- Job: carries the boom's pivot on a walk-behind glazing robot. Datum: the pivot axis, which runs across the machine.
- Stands between two upright chassis plates, 80 mm apart, and is welded to them. Their top edge crosses it 338 mm below the pivot; the chassis floor is 940 mm below.
- Holds a bearing housing of 45 mm diameter, 94.4 mm long, on the pivot axis. The boom's side plates turn outside it, 100 mm apart.
- Boom parts pass over the top, 83 mm from the pivot at the nearest.
- Twin rear wheels of 390 mm diameter steer about an upright axis 136 mm behind the pivot. Their axle lies 865 mm below the pivot, and their outer faces are 203 mm from the steering axis.
- Pull at the pivot: up to 32 kN upward, from 4 degrees forward to 16 degrees rearward of plumb.
- A hose clip is screwed to the right face with one M6.
- Outdoors. 60 a year.

The pull is mostly upward, and the foot has to stay ahead of the turning wheels while the pivot sits far back. Leaning the mast back by 15 degrees does both: it clears the sweep, and with the boom high the pull runs almost along the tube.

I use S355 box tube, 140 x 80 x 6 mm. The 80 fits between the chassis plates, and the 140 leaves 47 mm of wall on each side of the housing's hole. The worst angle is 19 degrees off the tube's line: 32 kN x sin 19 x 0.35 m = 3.6 kN m where the tube leaves the plates, or 44 MPa in bending.

It is sawn, with the foot mitred to sit flat on the floor. The housing's hole is milled through both walls in one pass, 0.15 mm over size for the weld. The top ends 40 mm above the pivot, so its corners stay within 81 mm of the axis.

The part in build123d (millimetres):

```python
"""Mast. Along z, with the boom's pivot at the origin."""

import math
from build123d import *

WELD_GAP = 0.15
FLOOR = 120
PIVOT_Z = 1060
MAST_DEEP, MAST_WIDE, MAST_WALL, MAST_R, MAST_LEAN, MAST_OVER, MAST_BOSS = 140, 80, 6, 15, 15, 40, 45
CLIP_AT = (48, -66)
TO_RIGHT = Rot(90, 0, 0)
TO_LEFT = Rot(-90, 0, 0)


def sin(angle):
    return math.sin(math.radians(angle))


def cos(angle):
    return math.cos(math.radians(angle))


def box_section(wide, high, wall, radius):
    with BuildSketch() as section:
        RectangleRounded(wide, high, radius)
        RectangleRounded(wide - 2 * wall, high - 2 * wall, radius - wall, mode=Mode.SUBTRACT)
    return section.sketch


MAST_LONG = (PIVOT_Z - FLOOR) / cos(MAST_LEAN)

with BuildPart() as mast:
    extrude(Pos(0, 0, MAST_OVER) * box_section(MAST_DEEP, MAST_WIDE, MAST_WALL, MAST_R), -MAST_LONG - MAST_DEEP)
    split(bisect_by=Plane((0, 0, -MAST_LONG), z_dir=(sin(MAST_LEAN), 0, cos(MAST_LEAN))))
    with Locations(TO_LEFT):
        Hole((MAST_BOSS + WELD_GAP) / 2)
    with Locations(Pos(CLIP_AT[0], -MAST_WIDE / 2, CLIP_AT[1]) * TO_RIGHT):
        Hole(6 / 2, MAST_WALL)

result = mast.part
```
